This is the swinging leg that strikes the ball in a soccer robot. Datum: its hinge axis, which sits 206.5 mm above the floor for a lob and 276.5 mm for a flat shot.

- Knuckle: flat face 9 mm ahead of the axis, from 26 mm below it to 37 mm above; M4 threads 19.5 mm below and 30.5 mm above
- Plunger: round nose, pushes the back 96.5 mm below the axis (lob) or 166.5 mm (flat)
- Rest pad: 16 mm high, face 9 mm ahead of the axis, centred 116.5 or 186.5 mm below it
- Ball: 220 mm across, on the floor, rear about 40 mm ahead of the axis; strike it near 43 mm height for a lob, level with its centre for a flat shot
- Swing: 37° forward, without scooping the ball
- Ball's peak force: 900 N
- Six a year, thousands of kicks each

The lob is the hard case. The ball pushes back 67 mm below the plunger: 900 N x 67 mm = 60 N m. A section 21 mm wide and 10 mm thick sees 172 MPa. 6061 would leave a factor of 1.6, thin for thousands of blows; 7075-T6 leaves 2.9.

The toe reaches 19 mm ahead of the bar, which brings its tip to 38 mm, just short of the ball's rear. Its upper edge, rounded to 5 mm, does the striking. The edge's centre lies 163.5 mm below the hinge: 43 mm above the floor when low, and 113 mm when raised. Below it the face slopes back by 10°, so the toe doesn't scoop as it swings on.

In a lob the toe misses the 43 mm asked for by 8 mm. The ball curves away below its centre, so the toe swings about 7° before it strikes, and has risen by then: it meets the ball at about 51 mm. The ball leaves at about 32° instead of 38°, and its slanting push still bends the bar by about 60 N m. The upper edge must sit 7 mm lower. A lob then meets the ball at about 45 mm and sends it off at about 36°, a flat shot meets it about 3 mm below its centre, and the bar's factor falls to 2.6. Going 10 mm lower would bring the lob to 43 mm, but the flat shot would strike 6 mm too low.

The bar ends 190.5 mm below the hinge. It clears the floor by 16 mm when low, and still covers the pad's middle when raised.

It is milled from plate, with an 8 mm fillet above the toe. Countersunk heads keep the front flat.

The part in OpenSCAD (millimetres):

```openscad
// Kicker bar.

$fn = 96;
eps = 0.01;

CLEAR = 4.5;  // M4, ISO 273 medium
BAR_W = 21;
BAR_T = 10;
BAR_Y = -148;
BAR_Z = 16;
BAR_TOP = 250;
BAR_SCREWS = [187, 237];
TOE_L = 20;
TOE_TOP = 48;
TOE_R = 5;
TOE_RELIEF = 10;
KICK_Y = -129;
KICK_Z = 206.5;

// X to the rear, Y up, Z along the hinge
BAR_FRONT = BAR_Y - KICK_Y;

function unit(v) = v / norm(v);

// Points of the arc that rounds corner p between its neighbours a and b.
function arc(a, p, b, radius) =
    let (
        u = unit(a - p),
        v = unit(b - p),
        half = acos(u * v) / 2,
        centre = p + unit(u + v) * radius / sin(half),
        start = p + u * radius / tan(half) - centre,
        from = atan2(start.y, start.x),
        sweep = -sign(cross(u, v)) * (180 - 2 * half),
        steps = ceil($fn * abs(sweep) / 360)
    )
    [for (i = [0:steps]) centre + radius * [cos(from + sweep * i / steps), sin(from + sweep * i / steps)]];

// A face through corners [x, y], or [x, y, radius] where one is rounded.
module rounded_polygon(corners) {
    n = len(corners);
    xy = [for (c = corners) [c[0], c[1]]];
    polygon([
        for (i = [0:n - 1])
            each len(corners[i]) == 3
                ? arc(xy[(i + n - 1) % n], xy[i], xy[(i + 1) % n], corners[i][2])
                : [xy[i]]
    ]);
}

// Plain hole along -Z; sink is the diameter of a 90 degree countersink.
module hole(d, depth, sink) {
    translate([0, 0, -depth - eps])
        cylinder(d = d, h = depth + 2 * eps);
    translate([0, 0, -(sink - d) / 2])
        cylinder(r1 = d / 2, r2 = sink / 2 + eps, h = (sink - d) / 2 + eps);
}

module countersunk(d, depth) {
    hole(CLEAR, depth, sink = 2.24 * d);  // ISO 10642
}

foot = BAR_Z - KICK_Z;
toe = TOE_TOP - KICK_Z;
top = BAR_TOP - KICK_Z;
back = BAR_FRONT + BAR_T;
tip = BAR_FRONT - TOE_L;
relief = (toe - foot) * tan(TOE_RELIEF);

difference() {
    linear_extrude(height = BAR_W, center = true)
        rounded_polygon([
            [back, foot],
            [back, top],
            [BAR_FRONT, top],
            [BAR_FRONT, toe, 8],
            [tip, toe, TOE_R],
            [tip + relief, foot, 2]
        ]);

    for (z = BAR_SCREWS)
        translate([BAR_FRONT, z - KICK_Z, 0])
            rotate([0, -90, 0])
                countersunk(4, BAR_T);
}
```
